- Closes the top of a robot pedestal and hides the frame's upper edges; it carries no part of the arm.
- Datum: the arm's vertical axis, at the top edge of the pedestal's two end plates.
- End plates: 336.2 mm wide, upper corners rounded to 28 mm, outer faces at x = -343 and x = 173.
- A round steel plate of 270 mm, centred on the axis, stands up to z = 7.9. The hood is lowered over it.
- Removable side panels, flush with the end plates' sides, end at z = -37.1.
- Hands touch it during service and cleaning.
- 200 a year.

This is a folded cover, so I cut it from 1.9 mm steel sheet and bend two long edges. The inner bend radius is 28 mm, the same as the end plates' corners, so the sheet lies on them all the way round and can be welded there. Outside it measures 340 mm across and 516 mm long.

The sides come down 38 mm from the top face. That leaves 1 mm above the side panels, which can then be taken off without touching the hood.

The hole for the round plate is 274 mm, 2 mm clear all round for lowering. It sits 343 mm from one end and 173 from the other. Beside it 33 mm remain to the hood's side, and the bend takes 29.9 of them, so the hole just stays in flat sheet. A clearance of more than 4.8 mm would run its broken edge into the bend. The outline's edges are broken by 0.3 mm for the hands. So are both of the hole's, because a hand that wipes round the plate meets the upper one, which would otherwise be sharp.

The part in CadQuery (millimetres):

```python
"""Pedestal hood. Drawn lying along z, from the end at the brief's x = -343; y points down from its top face, which is 1.9 above the brief's datum."""

import cadquery as cq

EDGE_BREAK = 0.3
SHEET = 1.9
HEAD_D = 270
PEDESTAL_X0 = -343
PEDESTAL_X1 = 173
PEDESTAL_W = 340
HOOD_H = 38
PEDESTAL_L = PEDESTAL_X1 - PEDESTAL_X0


def cut_edges(part, t):
    """Where the two faces of a sheet of thickness t meet its cut rim."""
    return part.faces("<Z or >Z or >Y").edges().filter(lambda e: e.Length() > t + 0.1)


def block(width, top, r):
    """A bar along z from y = top to the hood's rim, its two top corners rounded."""
    return (
        cq.Workplane("XY")
        .center(0, (top + HOOD_H) / 2)
        .rect(width, HOOD_H - top)
        .extrude(PEDESTAL_L)
        .edges("|Z and <Y")
        .fillet(r)
    )


HOOD_R = 28

hood = block(PEDESTAL_W, 0, HOOD_R + SHEET).cut(block(PEDESTAL_W - 2 * SHEET, SHEET, HOOD_R))
hood = cut_edges(hood, SHEET).chamfer(EDGE_BREAK)

window = (
    cq.Workplane("XZ", origin=(0, 0, -PEDESTAL_X0))
    .circle(HEAD_D / 2 + 2)
    .extrude(SHEET + 1, both=True)
)
result = hood.cut(window).edges(cq.selectors.RadiusNthSelector(-1)).chamfer(EDGE_BREAK)
```
